- Stops a 70 kg rack unit when it has been pulled out on its rails, until a finger releases it. One on each side of the unit; 1,000 a year.
- Datums: the unit's side wall, and the back face of a fixed 6 mm plate beside it, with the unit at its stop.
- The plate's edge stands 7 mm off the wall. A slot 10 mm wide runs from that edge to 16 mm off the wall.
- The wall has M4 threads 95 and 115 mm behind the plate, on the slot's centre line.
- The unit can shift 1 mm sideways.
- Load: a 200 N pull, perhaps on one side only.
- Release from in front of the plate with less than 20 N. On insertion it must pass the plate unaided.

The part has to be stiff along the pull and soft across it, which suits a flat spring: 1.2 mm stainless 301, laser cut, with one shallow bend of 5 mm inside radius.

It is screwed flat to the wall and rises forward. Two shoulders on the 23 mm wide body meet the plate either side of the slot, while a 7 mm tab passes through and stands 22 mm in front for the finger. On insertion the slope is pressed flat by the plate's edge.

At the shoulders the outer face is 10.8 mm off the wall, so it must go down 3.8 mm, or 4.8 mm with the unit shifted. That takes about 10 to 13 N at the tab.

A pull bends the leaf outward, deeper into engagement, until the tab meets the slot's end. The lever is then at most 15 mm with the unit shifted. At the first screw hole 18.2 mm of width is left, a section of 4.37 mm³: 200 x 15 / 4.37 = about 690 MPa, which calls for full-hard 301.

The model, in OpenSCAD:

```openscad
// Stop leaf.

$fn = 96;

M4_CLEAR = 4.8;
LEAF_T = 1.2;
LEAF_ROOT = 80;
LEAF_TAB = 28;
LEAF_RISE = 13;
LEAF_HOLES = [95, 115];
BEND_R = 5;
TAB_R = 2;  // corners of the tab's end

eps = 0.01;
bend_steps = 8;

end = LEAF_HOLES[1] + 10;
side = [[3.5, -LEAF_TAB - 1], [3.5, 0], [11.5, 0], [11.5, end]];

// slope of the raised part, and the centre of its bend in (y, z)
slope = atan2(LEAF_RISE, LEAF_ROOT + LEAF_TAB);
bend_y = LEAF_ROOT + (BEND_R + LEAF_T / 2) * tan(slope / 2);
bend_z = LEAF_T + BEND_R;
outer_r = BEND_R + LEAF_T;
tab_z = LEAF_RISE + LEAF_T / 2;

function bend_point(r, a) = [bend_y - r * sin(a), bend_z - r * cos(a)];

// A bent strip along x
module strip() {
    rotate([90, 0, 90])
        linear_extrude(height = 30, center = true)
            polygon(concat(
                [[end, 0]],
                [for (i = [0:bend_steps]) bend_point(outer_r, slope * i / bend_steps)],
                [
                    [-LEAF_TAB - LEAF_T / 2 * sin(slope), tab_z - LEAF_T / 2 * cos(slope)],
                    [-LEAF_TAB + LEAF_T / 2 * sin(slope), tab_z + LEAF_T / 2 * cos(slope)]
                ],
                [for (i = [bend_steps:-1:0]) bend_point(BEND_R, slope * i / bend_steps)],
                [[end, LEAF_T]]
            ));
}

module outline() {
    linear_extrude(height = 4 * LEAF_RISE, center = true)
        polygon(concat(
            side,
            [for (i = [len(side) - 1:-1:0]) [-side[i][0], side[i][1]]]
        ));
}

module holes() {
    for (y = LEAF_HOLES)
        translate([0, y, 0])
            cylinder(d = M4_CLEAR, h = 4 * LEAF_RISE, center = true);
}

// Rounds the tab's end, square to the sloping leaf
module tab_corners() {
    translate([0, -LEAF_TAB, tab_z])
        rotate([-slope, 0, 0])
            linear_extrude(height = 2 * LEAF_T, center = true)
                for (m = [0, 1])
                    mirror([m, 0])
                        translate([side[0][0] - TAB_R, TAB_R])
                            difference() {
                                translate([0, -TAB_R - eps])
                                    square(TAB_R + eps);
                                circle(r = TAB_R);
                            }
}

difference() {
    intersection() {
        strip();
        outline();
    }
    tab_corners();
    holes();
}
```
